Where the left wing of a model airplane plugs into its foam body, an upper cover closes the joint and, with a lower cover that meets it at z 38, holds the wing's fittings (x out from the centre plane, y aft from the nose, z up from the skids, all in mm). Through the joint at z 38 run an 8 mm joiner tube at y 250, a floating socket of 24 x 8 at y 270 with ears 27 wide between x 62.4 and 71, and the wing's 11 x 3 tongue at y 291.5; a 2.2 mm tapping screw comes from below at x 64, y 238.5, and an M3 lock screw at x 64, y 291.5 needs a 4 x 4 brass insert above the tongue. The wing begins at x 73, the body's notch spans y 233 to 299 from x 54 outward, its skin there is 5 to 9 above the joint and rises inward, and a 4 g pull-up presses the tube upward with 24 N in full sun; 5,000 a year.

Foam can't hold a screw or a loaded tube, so this cover does both. It is injection moulded in ASA, which stands sunlight.

The plate is 1.1 mm thick and follows the body's skin. At 21.8 x 78 mm it overlaps the notch in front, behind and inboard, and can be glued there. Two walls 0.9 mm thick hang down to the joint. Each has half of an 8.1 mm bore for the joiner, so 24 N on about 2 x 0.9 x 8 mm² is only 1.7 MPa. The socket's ears lie between the same walls, and the 24.4 x 8.4 mm opening lets the socket move a little to find its plug.

One boss has a 1.85 mm pilot hole for the tapping screw, the other a 4.02 mm hole for the insert. The tongue's slot flares toward the wing so that the tongue finds its way in. Boss and rib roots are rounded to 0.4 mm.

CAD program (build123d, mm):

```python
"""Left upper root cover."""

import functools
import math
from build123d import *

BORE_DRAFT = 0.6
ROOT_R = 0.4
PILOT_D = 1.85  # at the mouth of a boss, for a 2.2 tapping screw
HULL_ROWS = [(50, 43.3, 6.3, 31, 64.5, 1), (61.5, 44.3, 6, 31, 67, 1), (84, 46, 5.5, 31.5, 71.3, 1), (120, 48.5, 5, 32, 75, 1),
             (160, 50.5, 4, 33, 77.3, 1), (200, 52, 3.5, 33, 78, 1), (240, 52, 3.5, 33, 77.2, 1), (280, 50, 4, 33, 74, 0.95),
             (320, 45.5, 5, 32, 69, 0.85), (350, 40, 7, 31.5, 64.3, 0.7), (380, 31.5, 9.3, 31.5, 58.5, 0.45),
             (400, 25.2, 11.8, 31.5, 53.5, 0.3), (420, 18.3, 15.5, 31.5, 48.3, 0.15), (436.5, 12.7, 18.8, 31.5, 44.2, 0)]
LEADING_EDGE, TRAILING_EDGE = (210, 3, 34.5, 0.85), (392, 11.5, 23, 1.5)
THICKNESS, CAMBER = 0.11, 0.033
EDGE, EDGE_BULGE = 3.2, 1.1  # trailing edges are as thick as the beads need to fill them
ROOT_X = 73
ROOT_FILLET = (8, 5)  # above, below
ROOT_COVER_X, ROOT_COVER_Y, COVER_T, COVER_RIB = (51, 72.8), (227, 305), 1.1, 0.9
ROOT_NOTCH_Y = (233, 299)
JOINER_Y = 250
JOINER_Z = 38
JOINER_D = 8
CONNECTOR_Y = 270
CONNECTOR = (24, 8)
COVER_SCREW, LOCK_SCREW = (64, 238.5), (64, 291.5)
TONGUE, TONGUE_LEAD_IN = (11, 3), 1


def tan(degrees):
    return math.tan(math.radians(degrees))


def along(rows, at):
    """The row at a station, on curves through the given rows that never overshoot them."""
    steps = [b[0] - a[0] for a, b in zip(rows, rows[1:])]
    rates = [[(v - u) / h for u, v in zip(a, b)] for a, b, h in zip(rows, rows[1:], steps)]
    slopes = [rates[0], *([2 * p * q / (p + q) if p * q > 0 else 0 for p, q in zip(a, b)] for a, b in zip(rates, rates[1:])), rates[-1]]
    k = max([0, *(i for i, row in enumerate(rows[:-1]) if row[0] <= at)])
    t, h = (at - rows[k][0]) / steps[k], steps[k]
    return [(1 + 2 * t) * (1 - t) ** 2 * a + t * (1 - t) ** 2 * h * p + t * t * (3 - 2 * t) * b + t * t * (t - 1) * h * q
            for a, b, p, q in zip(rows[k], rows[k + 1], slopes[k], slopes[k + 1])]


def spaced(first, last, count):
    return [first + (last - first) * k / (count - 1) for k in range(count)]


def spline(points):
    return Edge.make_spline([Vector(p) for p in points], parameters=list(range(len(points))))


def under(height, xs, ys, floor):
    """All that lies between a floor and the surface z = height(x, y)."""
    sections = []
    for y in ys:
        top = [(x, y, height(x, y)) for x in xs]
        sections.append(Wire([spline(top), *Wire.make_polygon([top[-1], (xs[-1], y, floor), (xs[0], y, floor), top[0]], close=False).edges()]))
    return Solid.make_loft(sections)


def prism(plane, corners, depth, draft=0, radius=0):
    """A polygon drawn out from a plane; with draft it narrows as it goes."""
    with BuildPart() as part:
        with BuildSketch(plane) as outline:
            Polygon(*corners, align=None)
            if radius:
                fillet(outline.vertices(), radius)
        extrude(amount=abs(depth), dir=plane.z_dir * math.copysign(1, depth), taper=draft)
    return part.part


def rectangle(xs, ys):
    return [(xs[0], ys[0]), (xs[1], ys[0]), (xs[1], ys[1]), (xs[0], ys[1])]


def about(middle, size):
    return middle - size / 2, middle + size / 2


def pin(start, way, diameter, length, draft=0):
    """A round pin from a point; with draft it narrows as it goes."""
    plane = Plane(start, z_dir=way)
    if not draft:
        return Solid.make_cylinder(diameter / 2, length, plane)
    return Solid.make_cone(diameter / 2, diameter / 2 - length * tan(draft), length, plane)


def level(z):
    return Plane.XY.offset(z)


def across(x):
    """A plane across the span, drawn on in (y, z)."""
    return Plane.YZ.offset(x)


def quarter(half, high, full, lean, crown):
    """A quarter of a section, from its widest line to the centre line."""
    power, points = 2 / (2 + 4 * full), []
    for k in range(101):
        turn = math.pi / 4 * (1 - math.cos(math.pi * k / 100))
        rise = math.sin(turn) ** power
        x = (half - lean * abs(high) * rise) * (math.cos(turn) ** power if k < 100 else 0)
        points.append((x, high * rise * (1 - crown * (x / half) ** 2)))
    return points


def hull_quarters(row):
    _, half, belly, chine, back, full = row
    lean = 0.03 + 0.12 * full
    return [[(x, chine + z) for x, z in quarter(half, end - chine, full, lean, crown * full)] for end, crown in ((back, 0.2), (belly, 0.1))]


def hull_x(y, z, rows=HULL_ROWS):
    """The body's half width at a height."""
    row = along(rows, y)
    side = hull_quarters(row)[z < row[3]]
    for (x0, z0), (x1, z1) in zip(side, side[1:]):
        if (z0 - z) * (z1 - z) <= 0:
            return x0 + (x1 - x0) * (z - z0) / (z1 - z0)
    return 0


def edge_point(edge, x):
    y, sweep, z, rise = edge
    return Vector(x, y - x * tan(sweep), z + x * tan(rise))


def foil(share, chord, thickness, camber):
    """Height of the mean line and half thickness at a share of the chord."""
    shape = 1.4845 * math.sqrt(share) - 0.63 * share - 1.758 * share ** 2 + 1.4215 * share ** 3 - 0.518 * share ** 4
    return 4 * camber * chord * share * (1 - share), thickness * chord * shape + EDGE / 2 * share


FOIL_STATIONS = [(1 - math.cos(math.pi / 2 * k / 12), (k > 0) - (k < 0)) for k in range(12, -13, -1)]


def foil_points(lead, trail, thickness=THICKNESS, camber=CAMBER, up=(0, 0, 1), grow=0):
    lead, trail, up, points = Vector(lead), Vector(trail), Vector(up), []
    trail -= (trail - lead).normalized() * EDGE_BULGE
    for share, side in FOIL_STATIONS:
        mean, half = foil(share, (trail - lead).length, thickness, camber)
        points.append(lead + (trail - lead) * share + up * (mean + side * half))
    return [p + n * grow for p, n in zip(points, foil_normals(points))]


def foil_normals(points):
    ways = [points[max(k - 1, 0)] - points[min(k + 1, len(points) - 1)] for k in range(len(points))]
    return [Vector(0, -way.Z, way.Y).normalized() for way in ways]


def wing_points(x, grow=0):
    return foil_points(edge_point(LEADING_EDGE, x), edge_point(TRAILING_EDGE, x), grow=grow)


def fillet_point(index, turn):
    """A point of the blend between wing and body; turn runs from 0 at the wing joint to 90 on the body."""
    share, side = FOIL_STATIONS[index]
    reach, rise = math.sin(math.radians(turn)), 1 - math.cos(math.radians(turn))
    start = wing_points(ROOT_X)
    normal = foil_normals(start)[index]
    radius = (sum(ROOT_FILLET) + (ROOT_FILLET[0] - ROOT_FILLET[1]) * normal.Z) / 2 * (1 - 0.85 * share ** 3)
    point = start[index] + normal * radius * (rise + 0.1 * reach)
    for _ in range(3):
        run = (ROOT_X + 1 - hull_x(point.Y, point.Z)) * reach
        point = start[index] + normal * radius * (rise + 0.1 * reach) + Vector(-run, run * tan(TRAILING_EDGE[1]) * share + 12 * rise * share ** 4, -0.02 * run * share)
    return point


@functools.cache
def blend_rows(side):
    """The blend's skin as rows along X, one for each station of the wing's section."""
    stations = [k for k, (_, s) in enumerate(FOIL_STATIONS) if s == side]
    return [[tuple(fillet_point(k, turn)) for turn in spaced(88, 0, 8)] for k in stations[1:-1]]


def blend_z(x, y, side):
    """Height of the blend's upper (1) or lower (-1) skin."""
    x = min(max(x, ROOT_COVER_X[0] + 1), ROOT_X)
    return along(sorted(along(rows, x)[1:] for rows in blend_rows(side)), y)[1]


def under_blend(side, lift, margin=1, floor=JOINER_Z):
    """All between the joint of the root covers and the blend's skin, lifted by so much."""
    xs, ys = (spaced(a - margin, b + margin, 7) for a, b in (ROOT_COVER_X, ROOT_COVER_Y))
    return under(lambda x, y: blend_z(x, y, side) + side * lift, xs, ys, floor)


def root_cover(side):
    """Plate and walls of the upper (1) or lower (-1) cover; between them they hold joiner and connector."""
    outer = ROOT_COVER_X[1]
    with BuildPart() as part:
        add(under_blend(side, COVER_T + 0.1))
        add(prism(level(15), rectangle(ROOT_COVER_X, ROOT_COVER_Y), 45, radius=6.5), mode=Mode.INTERSECT)
        add(under_blend(side, 0.1), mode=Mode.SUBTRACT)
        walls = [prism(level(JOINER_Z), rectangle(about(x, COVER_RIB), ys), side * 18, -BORE_DRAFT, 0.3) for x, ys in
                 ((outer - 1.1, (ROOT_NOTCH_Y[0] + 1, ROOT_NOTCH_Y[1] - 1)), (61.6, (JOINER_Y - 6, CONNECTOR_Y + CONNECTOR[0] / 2 + 3)))]
        bosses = [pin((*COVER_SCREW, JOINER_Z), (0, 0, side), 4.8 if side > 0 else 6.8, 18, -BORE_DRAFT),
                  pin((*LOCK_SCREW, JOINER_Z + side * TONGUE[1] / 2), (0, 0, side), 7.6 if side > 0 else 8.6, 18, -BORE_DRAFT)]
        add([shape & under_blend(side, 0.8) for shape in (*walls, *bosses)])
        fillet(part.edges(Select.NEW), ROOT_R)
        add(pin((50, JOINER_Y, JOINER_Z), (1, 0, 0), JOINER_D + 0.1, 30), mode=Mode.SUBTRACT)
        with BuildSketch(across(58)):
            with Locations((CONNECTOR_Y, JOINER_Z)):
                RectangleRounded(CONNECTOR[0] + 0.4, CONNECTOR[1] + 0.4, ROOT_R)  # the socket floats, to find the plug
            with Locations((LOCK_SCREW[1], JOINER_Z)):
                Rectangle(TONGUE[0] + 0.3, TONGUE[1])
        extrude(amount=20, mode=Mode.SUBTRACT)
        with BuildSketch(across(outer - 1.05)):  # the slot flares toward the wing
            with Locations((LOCK_SCREW[1], JOINER_Z)):
                Rectangle(TONGUE[0] + 0.3, TONGUE[1])
        extrude(amount=1.2 * TONGUE_LEAD_IN, taper=-40, mode=Mode.SUBTRACT)
    return part.part


@functools.cache
def make_left_upper_root_cover():
    with BuildPart() as part:
        add(root_cover(1))
        add(pin((*COVER_SCREW, JOINER_Z), (0, 0, 1), PILOT_D, 7.8, BORE_DRAFT), mode=Mode.SUBTRACT)
        add(pin((*LOCK_SCREW, JOINER_Z + TONGUE[1] / 2), (0, 0, 1), 4.02, 5, BORE_DRAFT), mode=Mode.SUBTRACT)
    return part.part


result = make_left_upper_root_cover()
```
